A robot vacuum's lid swings on two hinges. Please design the piece that keeps each hinge pin in place and stops the lid at 95 degrees; we need 600,000 a year.

Measure from the pin's axis. The pin, 3 mm by 20, lies in a groove that is open on top, and its top is level with a flat seat 1.5 above the axis. The seat is sunk 2.5 into the housing and reaches 12.8 to each side, 12.6 forward and 7.3 back. It has two 1.75 mm holes, 8 to each side and 7.5 forward.

The hinge arm is 8 wide. Its hub, 6.6 across, stands up through the seat. At 95 degrees a flat face on the arm, ahead of the hub, comes up level with the seat. A hand pushing the open lid's edge with 10 N presses that face up with about 114 N, 12 ahead of the axis.

The stop takes 114 N in a recess only 2.5 deep, which calls for steel. A flat blank of galvanised sheet, 1.5 thick, does both jobs, and one stroke of a compound die pierces and cuts it.

The plate covers the ends of the pin and closes its groove. A window of 9 by 8 lets the hub through, with 0.5 at each side of the arm. The strip ahead of the window, 8.3 wide, is the stop: the arm's flat face meets its underside.

Between the screws, 16 apart, the load bends this strip with about 114 × 3 = 342 N·mm. Its section modulus is 8.3 × 1.5² / 6 = 3.1 mm³, so bending gives 110 MPa, against a tensile strength of at least 270. But the strip stays bent once it passes its yield strength, for which plain galvanised sheet (DX51D) has no guaranteed minimum. The load lies 4.5 ahead of the screws and also twists the strip, so the stop is to be tested. The two 2.6 mm holes take 2.2 screws. At 25 by 19.3 the plate drops into its recess with 0.3 all round.

The model, in CadQuery:

```python
"""Hinge plate. Holds the pin in its groove, and stops the open lid. z = 0 is its underside, 1.5 above the pin's axis; -y is forward."""

import cadquery as cq

SMALL_CLEAR = 2.6
HINGE_SCREW = (8, -7.5)


def rect(x0, x1, y0, y1, r, height):
    """A block on z = 0 with its upright edges rounded."""
    return (
        cq.Workplane("XY")
        .center((x0 + x1) / 2, (y0 + y1) / 2)
        .rect(x1 - x0, y1 - y0)
        .extrude(height)
        .edges("|Z")
        .fillet(r)
    )


def both_sides(points):
    return [(s * x, y) for x, y in points for s in (1, -1)]


HINGE_PLATE, HINGE_WINDOW, HINGE_PLATE_T = (-12.5, 12.5, -12.3, 7), (-4.5, 4.5, -4, 4), 1.5

screw_holes = (
    cq.Workplane("XY")
    .pushPoints(both_sides([HINGE_SCREW]))
    .circle(SMALL_CLEAR / 2)
    .extrude(HINGE_PLATE_T)
)

plate = (
    rect(*HINGE_PLATE, 1.5, HINGE_PLATE_T)
    .cut(rect(*HINGE_WINDOW, 0.5, HINGE_PLATE_T))
    .cut(screw_holes)
)

result = plate
```
